This arm is one side of a forked lever that a hook stick, with a tip up to 18 mm thick and 250 N, swings through 70 degrees to seat and free a fuse plug. From the pivot, forward and upward, it turns on an 8 mm bush, its inner face runs 58.5 mm from the canister's middle plane, and it works on a 14 mm roller that moves straight along the axis, is home at 67 mm, and must be drawn in over the last 11 mm and pushed out as far; a 10 mm stop pin stands at (−19.6, 17) and an 8 mm lock at (75, 14.5). It meets its partner arm at the middle plane, beyond a plug eye that ends 133 mm ahead; a shut lever holds 1,112 N at each roller, the vault floods, and 1,500 arms are needed a year.

Hook, lobe, stop edge and eye can all be cut in one blank, so the arm is 4 mm 304, laser cut and bent twice by 50 degrees. The bends bring it from the side to the middle plane in front of the plug's eye, where it is welded to its partner.

The hook catches the roller 13 mm before home. Its face is nearly upright when shut, so the leverage rises as the plug nears home. The roller then drops over a small crest into a rounded seat. A lobe behind the seat pushes it out 11 mm when the lever lifts. The back edge runs 16 mm from the pivot and meets the stop pin at 70 degrees.

The lever's eye is 188 mm out, with a 22 mm hole for the stick. Over the roller the plate is 16.8 mm deep: 1,112 × 15.6 / 189 = 92 MPa of bending plus 17 MPa of pull, about half of yield. A cut through the lock's hole beside it sees about the same.

CAD program (build123d, mm):

```python
"""Far arm."""

from functools import cache
from math import cos, radians, sin
from build123d import *

body_r = 51
squeeze = 0.2
rod_x = 538
roller_r = 7
roller_play = 0.1
thick = 3
band_r = body_r - squeeze
pivot_x = 471
cheek_y = band_r + thick
pivot_collar_t = 1.7
bush_r = 4
arm_t = 4
cheek_face_y = cheek_y + thick
arm_y = cheek_face_y + pivot_collar_t
reach = rod_x - pivot_x
draw_in, hook_reach, detent, overtravel = 11, 14, 0.7, 1  # the cams' stroke, the hook's reach before its tip is rounded, the crest, and the roller's room to pass home as it crosses the crest
back_edge = 16
back_slope = 15
lock_at, lock_r = (75, 14.5), 4
knee_x, knee_angle, arm_top, arm_bottom = 95, 50, 22, -32
leg_length = (arm_y - 3 * arm_t * (1 - cos(radians(knee_angle)))) / sin(radians(knee_angle))
nose_x = knee_x + 3 * arm_t * sin(radians(knee_angle)) + leg_length * cos(radians(knee_angle))
lever_eye_x, lever_eye_r, lever_eye_hole, lever_neck = 188, 18, 22, 20


def polar(radius, angle):
    return radius * cos(radians(angle)), radius * sin(radians(angle))


def outline(points):
    """A sketch through (u, v), or (u, v, radius) where the corner is round."""
    with BuildSketch() as sketch:
        Polygon(*[p[:2] for p in points], align=None)
        for u, v, radius in (p for p in points if len(p) == 3):
            fillet(sketch.vertices().sort_by_distance((u, v, 0))[0], radius)
    return sketch.sketch


def arm_side():
    back = [(x, (back_edge + x * sin(radians(back_slope))) / cos(radians(back_slope))) for x in (-44, 36)]
    seat, hook, lobe = roller_r + 0.15, reach + roller_r + roller_play, reach - roller_r + draw_in
    with BuildSketch() as side:
        add(outline([(-53, -27, 7), (-15, -32, 30), (16, -54, 30), (*polar(lobe + 4, -43), 12), (hook - 2 * seat - overtravel, 0),
                     (hook, 0), (*polar(hook - detent, -4.5), 20), (*polar(hook + hook_reach, -33), 2),
                     (knee_x, arm_bottom), (knee_x, arm_top), (*back[1], 30), (*back[0], 12)]))
        with Locations((hook - seat - overtravel / 2, 0)):
            SlotCenterToCenter(overtravel, 2 * seat, mode=Mode.SUBTRACT)
        for place, radius in ((lock_at, lock_r + 0.5), ((0, 0), bush_r + 0.1)):
            with Locations(place):
                Circle(radius, mode=Mode.SUBTRACT)
    return side.sketch


def arm_leg():
    return outline([(0, arm_bottom), (leg_length, arm_bottom), (leg_length, 0), (0, arm_top)])


def arm_eye():
    middle, centre = arm_bottom / 2, lever_eye_x - nose_x
    with BuildSketch() as eye:
        add(outline([(0, arm_bottom), (10, arm_bottom, 5), (20, middle - lever_neck / 2, 5), (centre, middle - lever_neck / 2),
                     (centre, middle + lever_neck / 2), (20, middle + lever_neck / 2, 5), (10, 0, 5), (0, 0)]))
        with Locations((centre, middle)):
            Circle(lever_eye_r)
            Circle(lever_eye_hole / 2, mode=Mode.SUBTRACT)
    return eye.sketch


@cache
def make_near_arm():
    knee = Axis((knee_x, arm_t - arm_y, 0), (0, 0, 1))
    nose = Axis((nose_x, -2 * arm_t, 0), (0, 0, 1))
    leg_plane = Plane((knee_x + arm_t * sin(radians(knee_angle)), arm_t - arm_y - arm_t * cos(radians(knee_angle)), 0),
                      x_dir=polar(1, knee_angle), z_dir=polar(1, knee_angle - 90))
    with BuildPart() as arm:
        for plane, panel in ((Plane.XZ.offset(arm_y), arm_side()), (leg_plane, arm_leg()), (Plane.XZ.shift_origin((nose_x, 0, 0)), arm_eye())):
            with BuildSketch(plane):
                add(panel)
            extrude(amount=arm_t)
        for axis, y, top in ((knee, -arm_y, arm_top), (nose, 0, 0)):
            with BuildSketch(Plane.YZ.offset(axis.position.X)):
                with Locations((y, top)):
                    Rectangle(arm_t, top - arm_bottom, align=Align.MAX)
            revolve(axis=axis, revolution_arc=knee_angle)
    return arm.part


result = make_near_arm().mirror(Plane.XZ)
```
